The cutting deck of a robot lawn mower moves up and down through an opening in the sealed case. A flexible sleeve has to close that opening. Datum: cutter axis and the deck's upper face.
- Deck: an upright collar, 84 mm outside and 8 mm high.
- Case: a flat seat facing down, with a 78 mm throat and six M3 screws on radius 43.6. A steel clamp ring, radii 39.5 to 47.8 and 2 mm thick, lies inside the sleeve.
- Distance from deck to seat: 56 mm at the 50 mm cut, 86 at the lowest, 28 with the deck pushed right up.
- Room: outside the motor's housing, radius 35 at most, and inside a recess of radius 51.
- The pull at 86 mm must stay well below the deck's weight of 18 N.
- Hose jets, grass juice, sun and frost.
- 30,000 a year.

A length that goes from 28 to 86 mm is too much for stretched rubber, so the wall has to fold. I mould it at the middle length of 56 mm, which splits the movement between opening and closing.

Five folds run between mid-wall radii of 37.2 and 48.6 mm, which uses the room between motor and recess. Each flank is about 12.4 mm long and rises 4.9 mm as moulded. At the lowest cut it rises 8.4 mm, so it still unfolds and doesn't stretch. Pushed right up, each flank has 1.6 mm for its 1 mm wall. The thin wall keeps the pull low; I estimate 7 N, to be tested.

EPDM stands weather and water. The cuff is 83.4 mm inside, so it grips the collar, and a groove round it takes a garter spring. The flange is 1.8 mm thick, with six holes, and the clamp ring squeezes it to 1.5 mm as its own gasket. The part is stripped off its mandrel.

CAD program (CadQuery, mm):

```python
"""Bellows. A garter spring holds its cuff on the deck's collar; a ring inside draws its flange up to the case."""

import cadquery as cq

THICK_WALL = 3.5
CUT_HEIGHT = 50
DOME_Z = 135.5
SHIELD_TOP = 26
COLLAR_H = 8
BELLOWS_FOLD, BELLOWS_FOLDS, BELLOWS_WALL, CUFF, CUFF_BEAD, GARTER = (37.2, 48.6), 5, 1, (41.7, 44), 1.5, 2.5
BELLOWS_RING, BELLOWS_SCREW_R, BELLOWS_FLANGE = (39.5, 47.8), 43.6, (1.8, 1.5)  # the ring's radii; the flange as moulded and as squeezed
SHEET_T = 2

BELLOWS_L = DOME_Z - THICK_WALL - CUT_HEIGHT - SHIELD_TOP
BELLOWS_RING_Z = BELLOWS_L - BELLOWS_FLANGE[1] - SHEET_T


def ring(r0, r1, z0, z1):
    return cq.Workplane("XY", origin=(0, 0, z0)).circle(r1).circle(r0).extrude(z1 - z0)


def bellows_line():
    """The middle of the folded wall, from the cuff to the flange. Drawn out to the lowest cut, it pulls with an estimated 7 N against the deck's 18."""
    start, end, cuff, steps = COLLAR_H + 1, BELLOWS_RING_Z - 2, sum(CUFF) / 2, 2 * BELLOWS_FOLDS - 1
    folds = [(BELLOWS_FOLD[k % 2], start + (end - start) * (k - 0.5) / (steps - 0.5)) for k in range(1, steps + 1)]
    return [(cuff, start - 2), (cuff, start), *folds, (BELLOWS_FOLD[1], BELLOWS_L - 1)]


groove = [(CUFF[1], -GARTER / 2 + 0.2), (CUFF[1] + CUFF_BEAD, -GARTER / 2), (CUFF[1] + CUFF_BEAD, GARTER / 2), (CUFF[1], GARTER / 2 - 0.2)]
garter_groove = (
    cq.Workplane("XZ", origin=(0, 0, COLLAR_H / 2))
    .polyline(groove)
    .close()
    .revolve(360, (0, 0), (0, 1))
)

bellows = (
    cq.Workplane("XZ")
    .polyline(bellows_line())
    .offset2D(BELLOWS_WALL / 2)
    .revolve(360, (0, 0), (0, 1))
    .union(ring(CUFF[0], CUFF[1] + CUFF_BEAD, 0, COLLAR_H))
    .cut(garter_groove)
    .union(ring(BELLOWS_RING[0], BELLOWS_FOLD[1] + BELLOWS_WALL / 2 + 0.1, BELLOWS_L - BELLOWS_FLANGE[0], BELLOWS_L))
)

screw_holes = (
    cq.Workplane("XY", origin=(0, 0, BELLOWS_L - BELLOWS_FLANGE[0]))
    .polarArray(BELLOWS_SCREW_R, 0, 360, 6)
    .circle(3.2 / 2)
    .extrude(BELLOWS_FLANGE[0])
)

result = bellows.cut(screw_holes)
```
